Customers swap this piece at the end of a gripper finger to suit their parts. It fits on a tongue of the finger's linkage; the datum is the pivot pin behind it. The tongue is 9.3 mm wide and ends square at 20 mm from the pin. Towards the opposite finger its face lies 5.8 mm from the pin's centreline, and its outer face lies 0.5 mm from it on the same side, with M2.5 threads at 10 and 16.5 mm along. At the tongue's root a 1.7 mm radius rises from the outer face to the finger's shoulder, so this face is flat only from 6.2 mm from the pin. A 1.5 mm rubber pad is bonded to the tip's gripping face, which must lie 6 mm from the centreline so that the pads nearly meet when closed. If one finger takes the whole peak grip, 350 N presses outward near the tip's end. Two fingers on each of 300 grippers make 600 a year.

Being exchangeable, the tip should come off with two screws and go back in the same place. It is milled from 6061 and anodised: a block 28.7 mm long, 14 wide and 8 thick.

A slot 9.4 mm wide and 5.5 mm deep takes the tongue, so its sides set the tip's angle, while the screws clamp it and carry the grip in tension. The tip starts 5.8 mm from the pin, where a sharp rear edge on the slot's floor would foul the radius at the tongue's root by 0.04 mm and keep the tip from lying flat. That edge has a 0.5 mm chamfer, so the floor bears only from 6.3 mm, past the radius's end at 6.2 mm. The tongue ends 0.2 mm below the gripping face, clear of the pad. The slot runs 2.2 mm past the tongue's end, because the cutter leaves 2.1 mm radii that the tongue's square corners would hit.

Two countersunk M2.5 screws go in from the outside through the remaining 2.5 mm. With 350 N at the end, the lever to the outer screw is 18 mm, and the channel section there sees about 110 MPa, well within 6061-T6. The far corners are rounded to 4 mm, so that they don't catch on neighbouring parts.

The part in CadQuery (millimetres):

```python
"""Finger tip."""

import cadquery as cq

KNUCKLE_T = 9.3
TIP_FROM = 5.8
TIP_TO = 34.5
TIP_W = 14
TIP_INNER = -6
TIP_OUTER = 2
TONGUE = -0.5
TIP_SCREWS = (10, 16.5)
SUNK = 2.24  # head of ISO 10642, in diameters


# z = 0 is the face that the pad lies on
def tip_outline():
    thickness = TIP_OUTER - TIP_INNER
    return (
        cq.Workplane("XY", origin=(TIP_FROM, 0, -thickness))
        .box(TIP_TO - TIP_FROM, TIP_W, thickness, centered=(False, True, False))
        .edges("|Z and >X")
        .fillet(4)
    )


def tongue_outline():
    half = KNUCKLE_T / 2 + 0.05
    depth = TONGUE - TIP_INNER
    return (
        cq.Workplane("XY", origin=(0, 0, -depth))
        .box(22.2, 2 * half, depth, centered=(False, True, False))
        .edges("|Z and >X")
        .fillet(2.1)
    )


def floor_chamfer():
    """What is taken off the rear edge of the slot's floor, to clear the radius at the tongue's root."""
    floor, size = TIP_INNER - TONGUE, 0.5
    return (
        cq.Workplane("XZ")
        .polyline([(TIP_FROM, floor), (TIP_FROM + size, floor), (TIP_FROM, floor - size)])
        .close()
        .extrude(KNUCKLE_T / 2 + 0.05, both=True)
    )


tip = (
    tip_outline()
    .cut(tongue_outline())
    .cut(floor_chamfer())
    .faces("<Z")
    .workplane(origin=(0, 0, 0))
    .pushPoints([(x, 0) for x in TIP_SCREWS])
    .cskHole(2.7, SUNK * 2.5, 90)
)

result = tip
```
